A desk robot's base is turned by a belt from a motor standing beside it, and this stand holds that motor, shaft up, on a plywood plate; 100 are needed a year, for dry rooms up to 30 °C. Take the motor's axis at the plate's top as origin: the robot's round foot, 170 mm across, is centred at x = 140.5, two M6 bolts enter the plate at (0, ±44), and the belt runs from z = 72.5 to 87.5, on a pulley that reaches down to z = 70.5. The motor is 57 mm square and 56 mm long, with a 38.1 mm pilot, a 5 mm flange with plain holes on a 47.14 mm square and a lead leaving low towards the foot; the belt pulls its shaft with up to 100 N besides its pretension, and must be tensioned by moving the stand.

The belt pulls 80 mm above the plate, so the stand wants a wide foot. A round foot of 54 mm radius gives the bolts a lever of about 53 mm to its front edge: 100 x 80 / 53 = 150 N, or 75 N a bolt, before pretension. The bolts pass slots with 4 mm of travel, which tension the belt.

The motor hangs under a 6 mm top plate at z = 57 to 63, held by four M4 screws from below into heat-set inserts. Its rear then clears the base plate by 1 mm, and the stand stays 7.5 mm below the pulley. The tower has 5 mm side walls and an 8 mm back. It is open towards the robot above z = 17, so the motor's heat can escape, and a 14 mm notch below passes the lead.

It is printed in PETG on its top plate, so the face that locates the motor needs no support; the flare of the foot does.

The model, in build123d:

```python
"""Motor stand."""

import math
from collections import namedtuple
from functools import cache
from build123d import *

Motor = namedtuple("Motor", "side length gear barrel pilot shaft key reach thread circle first")
BASE_MOTOR = Motor(57, 56, 0, 0, 38.1, 8, 0, 30, 4, 47.14 * math.sqrt(2), 45)  # NEMA 23
MOTOR_FLANGE = 5
CLEARANCE = {3: 3.4, 4: 4.5, 5: 5.5, 6: 6.6}
INSERT_LENGTH = {3: 4, 4: 6, 5: 8}
STAND_HEIGHT, STAND_TOP, STAND_BACK, STAND_FRONT, STAND_HALF = 63, 6, -37, 17, 34
FOOT_R, FOOT_RIM, FOOT_LIP, FOOT_FLARE, STAND_TRAVEL = 54, 7, 17, 28, 4
FLIP_X = Rot(180, 0, 0)
BASE_MOTOR_AT = Pos(0, 0, STAND_HEIGHT - STAND_TOP)
Screws = namedtuple("Screws", "standard d length grip places")


def on(z, spots, side=Pos()):
    return [Pos(x, y, z) * side for x, y in spots]


def ring(d, count, start=0):
    return [(d / 2 * math.cos(a), d / 2 * math.sin(a)) for a in (math.radians(start + 360 * k / count) for k in range(count))]


def grid(xs, ys):
    return [(x, y) for x in xs for y in ys]


def both(size):
    return (-size, size)


def face_spots(motor):
    return ring(motor.circle, 4, motor.first)


STAND_SPOTS = grid([0], both(44))
BASE_MOTOR_SCREWS = Screws("ISO4762", BASE_MOTOR.thread, 10, MOTOR_FLANGE, [BASE_MOTOR_AT * p for p in on(-MOTOR_FLANGE, face_spots(BASE_MOTOR), FLIP_X)])
CUT = Mode.SUBTRACT
UPRIGHT = (Align.CENTER, Align.CENTER, Align.MIN)


def disc(d, z0, z1, spots=((0, 0),), mode=Mode.ADD):
    with Locations(*[(x, y, z0) for x, y in spots]):
        Cylinder(d / 2, z1 - z0, align=UPRIGHT, mode=mode)


def hole(d, z0, z1, spots=((0, 0),)):
    disc(d, z0, z1, spots, CUT)


def block(x0, x1, y0, y1, z0, z1, mode=Mode.ADD):
    with Locations((x0, y0, z0)):
        Box(x1 - x0, y1 - y0, z1 - z0, align=Align.MIN, mode=mode)


def bore(places, d, z0, z1, mode=CUT):
    """A round hole (or boss) along the z of each place."""
    with Locations(*[p * Pos(0, 0, z0) for p in places]):
        Cylinder(d / 2, z1 - z0, align=UPRIGHT, mode=mode)


def slot(places, width, travel, z0, z1):
    """A slot along the x of each place."""
    with BuildSketch(*[Plane(p * Pos(0, 0, z0)) for p in places]) as slots:
        SlotCenterToCenter(travel, width)
    extrude(slots.sketch, z1 - z0, mode=CUT)


def layer(sketch, z0, z1, mode=Mode.ADD, place=Pos()):
    extrude(place * Pos(0, 0, z0) * sketch, z1 - z0, dir=place.z_axis.direction, mode=mode)


def insert_holes(screws, frame=Pos()):
    """Holes for heat-set inserts, 1 deeper than insert and screw."""
    depth = max(screws.grip + INSERT_LENGTH[screws.d], screws.length) + 1
    bore([frame * p for p in screws.places], screws.d + 1, -depth, 0.5 - screws.grip)


def rounded_box(length, depth, radius, at=(0, 0)):
    with BuildSketch() as outline:
        with Locations(at):
            RectangleRounded(length, depth, radius)
    return outline.sketch


@cache
def stand_skin():
    """A tower on a flared round foot."""
    with BuildPart() as skin:
        with BuildSketch(Plane.XZ):
            with BuildLine():
                Polyline((STAND_HALF - 1, FOOT_FLARE), (0, FOOT_FLARE), (0, 0), (FOOT_R, 0), (FOOT_R, FOOT_RIM))
                RadiusArc((FOOT_R, FOOT_RIM), (STAND_HALF - 1, FOOT_FLARE), 80)
            make_face()
        revolve(axis=Axis.Z)
        layer(rounded_box(STAND_FRONT - STAND_BACK, 2 * STAND_HALF, 5, ((STAND_FRONT + STAND_BACK) / 2, 0)), 0, STAND_HEIGHT)
        layer(rounded_box(STAND_HALF - STAND_BACK - 2, 2 * STAND_HALF, 5, ((STAND_HALF + STAND_BACK - 2) / 2, 0)), STAND_HEIGHT - STAND_TOP, STAND_HEIGHT)
    return skin.part


half = BASE_MOTOR.side / 2 + 0.5
with BuildPart() as stand:
    add(stand_skin())
    block(-half, half, -half, half, 0, STAND_HEIGHT - STAND_TOP, CUT)
    block(STAND_FRONT, FOOT_R, -FOOT_R, FOOT_R, FOOT_LIP, FOOT_FLARE + 1, CUT)
    block(0, FOOT_R, -7, 7, 0, FOOT_FLARE, CUT)  # the motor's lead
    hole(BASE_MOTOR.pilot + 0.3, 0, STAND_HEIGHT)
    insert_holes(BASE_MOTOR_SCREWS)
    slot(on(0, STAND_SPOTS), CLEARANCE[6], STAND_TRAVEL, 0, FOOT_RIM)
    for x, y in STAND_SPOTS:  # seats for the washers, open to the rim
        layer(rounded_box(13 + STAND_TRAVEL, 33, 6, (x, y + math.copysign(10, y))), FOOT_RIM, FOOT_FLARE, CUT)

result = stand.part
```
